A flat motor has to be held behind the wheel it turns, from a plate in front of that wheel. Three brackets a year.

Origin: shaft axis, on the plate's inner face; z points to the motor.
- Wheel: radius 54 mm, from z = 1.5 to 9.5. Keep at least 1 mm clear.
- Plate: 3 mm thick, with countersunk M3 holes at (±9, 58.5) and (±9, 70.5), and 2.52 mm dowel sockets 1.7 mm deep at (±9, 64.5).
- Stay within y = 75.
- Motor: 12 mm pilot, 1.5 mm high; three M3 threads on a 22 mm circle, one toward +y. Its shaft is 17.8 mm long and must end within 0.5 mm of the plate's outer face, without passing it.
- Leave 10 mm free across x = 0 between the plate screws for a later brake.
- Torque 0.216 N m. Motor and wheel weigh 0.31 kg and topple at up to 1 m/s; a bearing in the plate shares that load.

The wheel fills the space between plate and motor, so the bracket must go round its rim. Two legs stand on the plate from y = 55.5, which is 1.5 mm outside the wheel. They are 11 mm high, so the arm also clears the wheel by 1.5 mm. A 4 mm thick arm then puts the motor at z = 15, and the shaft ends 0.2 mm inside the plate's outer face.

The piece is milled from one block of stainless 304. Legs, arm and holes are cut from one side, which keeps the motor's pilot hole true to the dowels; then the back is faced. Two 2.5 mm dowels pressed into the legs set the position, and four M3 threads clamp. The 13 mm gap between the legs leaves the brake passage.

The arm is 5.5 mm wide. Motor torque bends it sideways with only 216 / (4 × 5.5² / 6) = 11 MPa. Topples are the weak point: a hard one can bend the arm for good, so this has to be tested.

CAD program (CadQuery, mm):

```python
"""Motor bridge. Two legs stand on the plate; the arm reaches behind the wheel to the motor."""

import math
import cadquery as cq

BREAK = 0.3
M3 = 3
M3_CLEAR = 3.4
M3_SINK = 6.3
BRIDGE_W = 23
BRIDGE_GAP = 13
BRIDGE_NEAR = 55.5
BRIDGE_FAR = 74
LEG_H = 11
ARM_T = 4
ARM_W = 5.5
ARM_BLEND = 5
HEAD_R = 4.2
LEG_BREAK = 0.5
BOLT_X = 9
BOLT_ROWS = (58.5, 70.5)
BOLT_THREAD = 6.5
BOLT_DRILL = 8.5
DOWEL_L = 6
DOWEL_PROUD = 1.5
DOWEL_PRESS_D = 2.49
DOWEL_DRILL = 2.4
REAMER_ROOM = 0.5
MOTOR_SCREW_R = 11
MOTOR_PILOT_D = 12


def polar(radius, angle):
    return radius * math.cos(math.radians(angle)), radius * math.sin(math.radians(angle))


def both_sides(x, y):
    return (x, y), (-x, y)


def rims(part, diameter):
    """The part's round edges of that diameter."""
    return part.edges("%CIRCLE").filter(lambda edge: abs(2 * edge.radius() - diameter) < 0.01)


BOLT_HOLES = [(x, y) for y in BOLT_ROWS for x in (-BOLT_X, BOLT_X)]
DOWEL_HOLES = both_sides(BOLT_X, sum(BOLT_ROWS) / 2)
MOTOR_HOLES = [polar(MOTOR_SCREW_R, 90 + 120 * k) for k in range(3)]


def from_below(z=0):
    """Workplane for holes that start on a face that looks toward -z; its x axis runs along -x."""
    return cq.Workplane(cq.Plane(origin=(0, 0, z), xDir=(-1, 0, 0), normal=(0, 0, -1)))


def bridge_plate():
    # the triangle is rounded about the two lower screws; its tip runs into the arm
    corners = [polar(MOTOR_SCREW_R + 2 * HEAD_R, 90 + 120 * k) for k in range(3)]
    head = (
        cq.Workplane("XY", origin=(0, 0, LEG_H))
        .polyline(corners)
        .close()
        .extrude(ARM_T)
        .edges("|Z and <Y")
        .fillet(HEAD_R)
    )
    arm = cq.Workplane("XY", origin=(0, 0, LEG_H)).box(
        ARM_W, BRIDGE_FAR, ARM_T, centered=(True, False, False)
    )
    crossbar = cq.Workplane("XY", origin=(0, BRIDGE_NEAR, LEG_H)).box(
        BRIDGE_W, BRIDGE_FAR - BRIDGE_NEAR, ARM_T, centered=(True, False, False)
    )
    return (
        head.union(arm)
        .union(crossbar)
        .edges("|Z")
        .filter(lambda edge: abs(abs(edge.Center().x) - ARM_W / 2) < 0.01)
        .fillet(ARM_BLEND)
        .edges("|Z and >Y")
        .chamfer(LEG_BREAK)
        .faces(">Z")
        .edges()
        .chamfer(BREAK)
    )


def bridge_leg():
    return (
        cq.Workplane("XY", origin=(BRIDGE_GAP / 2, BRIDGE_NEAR, 0))
        .box((BRIDGE_W - BRIDGE_GAP) / 2, BRIDGE_FAR - BRIDGE_NEAR, LEG_H, centered=False)
        .edges("|Z and >Y")
        .chamfer(LEG_BREAK)
    )


leg = bridge_leg()
bridge = bridge_plate().union(leg).union(leg.mirror("YZ"))

bridge = (
    bridge.copyWorkplane(from_below(LEG_H))
    .pushPoints(MOTOR_HOLES)
    .cskHole(M3_CLEAR, M3_SINK, 90)
    .copyWorkplane(from_below(LEG_H))
    .hole(MOTOR_PILOT_D)  # for the motor's pilot
)
bridge = rims(bridge, MOTOR_PILOT_D).chamfer(BREAK)

bridge = (
    bridge.copyWorkplane(from_below())
    .pushPoints(BOLT_HOLES)
    .hole(M3, BOLT_THREAD)
    .copyWorkplane(from_below())
    .pushPoints(BOLT_HOLES)
    .hole(2.5, BOLT_DRILL)
    .copyWorkplane(from_below())
    .pushPoints(DOWEL_HOLES)
    .cskHole(DOWEL_PRESS_D, DOWEL_PRESS_D + 2 * BREAK, 90, DOWEL_L - DOWEL_PROUD)
    .copyWorkplane(from_below())
    .pushPoints(DOWEL_HOLES)
    .hole(DOWEL_DRILL, DOWEL_L - DOWEL_PROUD + REAMER_ROOM)
)

result = bridge
```
